We need a wheel that takes single paper cups out of a loose heap above it and lets one fall at every quarter turn. It flies on a drone, so weight counts.

- Cups: 25 mm across and 87 mm long, lying parallel to the wheel's axis.
- Shaft: 6 mm. The wheel slides onto it from the outboard end after the shaft is in place.
- A cross pin, 2 mm thick and 16 mm long, is already in the shaft. It sits 39.5 mm inboard of the wheel's middle and must drive the wheel.
- Housing: 37.5 mm radius round the axis; side walls 88 mm apart.
- Torque: 1.3 N m, in short steps either way.
- Cup edges may not be cut or snagged.
- 120 a year, in dust and up to 40 °C.

One cup per quarter turn means four pockets. Each is 27 mm wide for a 25 mm cup, with its floor 10 mm from the axis. A seated cup reaches out to 35 mm, so it lies 1 mm inside the 72 mm wheel. The pocket edges are rounded to 1.5 mm to spare the card.

A solid wheel would be mostly dead weight. Between the pockets it is hollow, with 1.8 mm walls. Printing in nylon powder makes these cells without tooling, and they are open at both ends, so the loose powder comes out.

The body is 85 mm long. Only a 14 mm hub reaches 87 mm, so the wheel touches the sides near its axis, where rubbing costs least torque.

A slot of 2.2 mm, 6 mm deep, in the inboard end slips over the cross pin. It drives both ways and lets the wheel come off outboard without tools on the pin. The bore is 6.2 mm with generous lead-ins.

The part in CadQuery (millimetres):

```python
"""Metering wheel. Hollow between its pockets. It slides onto the shaft from outboard, and the slot in its inner end takes the shaft's pin."""

import math
import cadquery as cq

SPACER_L = 89
PANE_T = 1
ROOM_W = SPACER_L - PANE_T
WHEEL_D, WHEEL_L, POCKETS, POCKET_W, POCKET_R = 72, 85, 4, 27, 23.5
WHEEL_WALL, WHEEL_CORE, WHEEL_HUB_L, DRIVE_SLOT = 1.8, 24, ROOM_W - 1, (17, 2.2, 6)
SHAFT_D = 6
HUB_OD = 16


def pockets(width):
    return (
        cq.Workplane("XY", origin=(0, 0, -WHEEL_L / 2))
        .polarArray(POCKET_R + 10, 0, 360, POCKETS)
        .slot2D(20 + width, width)
        .extrude(WHEEL_L)
    )


section = (
    cq.Workplane("XY")
    .cylinder(WHEEL_L, WHEEL_D / 2)
    .cut(pockets(POCKET_W))
    .edges("|Z")
    .filter(lambda e: math.hypot(e.Center().x, e.Center().y) > WHEEL_D / 2 - 0.1)
    .fillet(1.5)
)
hollows = (
    cq.Workplane("XY")
    .cylinder(WHEEL_L, WHEEL_D / 2 - WHEEL_WALL)
    .cut(pockets(POCKET_W + 2 * WHEEL_WALL))
    .cut(cq.Workplane("XY").cylinder(WHEEL_L, WHEEL_CORE / 2))
)
wheel = (
    section.cut(hollows)
    .union(cq.Workplane("XY").cylinder(WHEEL_HUB_L, HUB_OD / 2 - 1))
    .faces(">Z")
    .workplane(origin=(0, 0, 0))
    .hole(SHAFT_D + 0.2)
    .faces("<Z or >Z")
    .edges(cq.selectors.RadiusNthSelector(0))
    .chamfer(1)
    .cut(
        cq.Workplane("XY", origin=(0, 0, -WHEEL_HUB_L / 2))
        .box(*DRIVE_SLOT, centered=(True, True, False))
    )
)

result = wheel
```
